This ring is the rotating half of a reducer's output bearing, and the toothed output ring bolts to its front. Take heights from its rear face.

- Rollers: 48, crossed, 3.5 x 3.4 mm, on a 70 mm circle at 4.1 mm; the heaviest carries 313 N. The fixed ring around them has a 71 mm bore.
- Output ring: seats at 10.9 mm and enters with a 53.99 mm pilot, 3.5 mm long, to be centred within 0.01 mm. A 54 x 1 mm O-ring seals the seat.
- Fastening, on 61.4 mm: twelve M3 host bolts from 15°, each clamping with 3.3 kN, and four M3 screws from 0° that reach 3.6 mm past the seat.
- Seal: a rubber lip for a 69 mm shaft runs at 9.8 mm.
- A fixed diaphragm lies 0.6 mm behind the ring.

It turns at up to 58 rpm in grease. Yearly need: 3,000.

Rollers and a seal lip both run on this ring, and sixteen threads go into it. 100Cr6 suits both if only the raceway and seal track are hardened. It is turned from bearing tube, drilled and tapped soft, hardened, then ground.

The outside is 69 mm, which suits the lip and leaves a 1 mm gap to the fixed ring. The 90° V has a 1 mm wide root relief for the grinding wheel, and its flanks bear over 2.09 mm, giving about 1,760 MPa at 313 N.

The threads sit close to the raceway, so their depth is limited. With 4.8 mm of thread and 0.8 mm of tap room, 1.28 mm of steel remains between each drilled hole and the flank, outside the 1 mm hardened case.

The 54 mm bore takes the pilot with 0.01 mm play. At its front a step 1.3 mm wide and 0.78 mm deep holds the O-ring and squeezes its 1 mm cord by 22%.

The part in CadQuery (millimetres):

```python
"""Inner ring."""

from math import radians, sqrt, tan
import cadquery as cq

SPIGOT_D = 69  # h6
EDGE, SMALL_EDGE = 0.3, 0.2
BOLTS, BOLT_START = 12, 15
INNER_PCD = 61.4
M3, M3_PITCH, M3_SINK_D = 3, 0.5, 3.4
SCREWS = 4
INNER_THREAD_L = 4.8
TAP_ROOM = 0.8  # drilled beyond the thread
DRILL_POINT = 140
RACE_PCD, RACE_Z = 70, 7.7
ROLLER_D = 3.5
VEE = ROLLER_D / sqrt(2)  # from the roller circle to the root of either groove
RELIEF_W, RELIEF_DEPTH = 1, 2.4  # grinding relief at each root, from the roller circle
INNER_Z, INNER_H, INNER_BORE_D = 3.6, 10.9, 54
SPLINE_GROOVE = (1.3, 0.78)


def raceway(side, z):
    """Section of a V groove with its relief, at height z: side 1 in the outer ring, -1 in the inner."""
    r, lip = RACE_PCD / 2, RELIEF_W / 2
    steps = ((0, VEE), (VEE - lip, lip), (RELIEF_DEPTH, lip), (RELIEF_DEPTH, -lip), (VEE - lip, -lip), (0, -VEE))
    return [(r + side * out, z - side * up) for out, up in steps]


def turned(points):
    """Revolves a section of (radius, height) points about Z."""
    return cq.Workplane("XZ").polyline(points).close().revolve(360, (0, 0, 0), (0, 1, 0))


def blind_hole(d, depth, sink_d):
    """Section of a drilled hole that goes down from z = 0, with its countersink and the drill's point."""
    point = d / 2 / tan(radians(DRILL_POINT / 2))
    return [(0, 0), (sink_d / 2, 0), (d / 2, (d - sink_d) / 2), (d / 2, -depth), (0, -depth - point)]


def tapped_hole(length, d=M3, pitch=M3_PITCH, sink_d=M3_SINK_D):
    """A blind tapped hole that goes down from z = 0."""
    thread = cq.Workplane("XY").circle(d / 2).extrude(-length)
    return turned(blind_hole(d - pitch, length + TAP_ROOM, sink_d)).union(thread)


width, depth = SPLINE_GROOVE
outer, bore = SPIGOT_D / 2, INNER_BORE_D / 2
ring = turned(
    [
        (bore + EDGE, 0),
        (outer - EDGE, 0),
        (outer, EDGE),
        (outer, INNER_H - EDGE),
        (outer - EDGE, INNER_H),
        (bore + width, INNER_H),
        (bore + width, INNER_H - depth),
        (bore + SMALL_EDGE, INNER_H - depth),
        (bore, INNER_H - depth - SMALL_EDGE),
        (bore, EDGE),
    ]
).cut(turned(raceway(-1, RACE_Z - INNER_Z)))

screw_hole = tapped_hole(INNER_THREAD_L).val()
for count, start in ((BOLTS, BOLT_START), (SCREWS, 0)):
    holes = (
        cq.Workplane("XY", origin=(0, 0, INNER_H))
        .polarArray(INNER_PCD / 2, start, 360, count)
        .eachpoint(lambda loc: screw_hole.moved(loc), True)
    )
    ring = ring.cut(holes)

result = ring
```
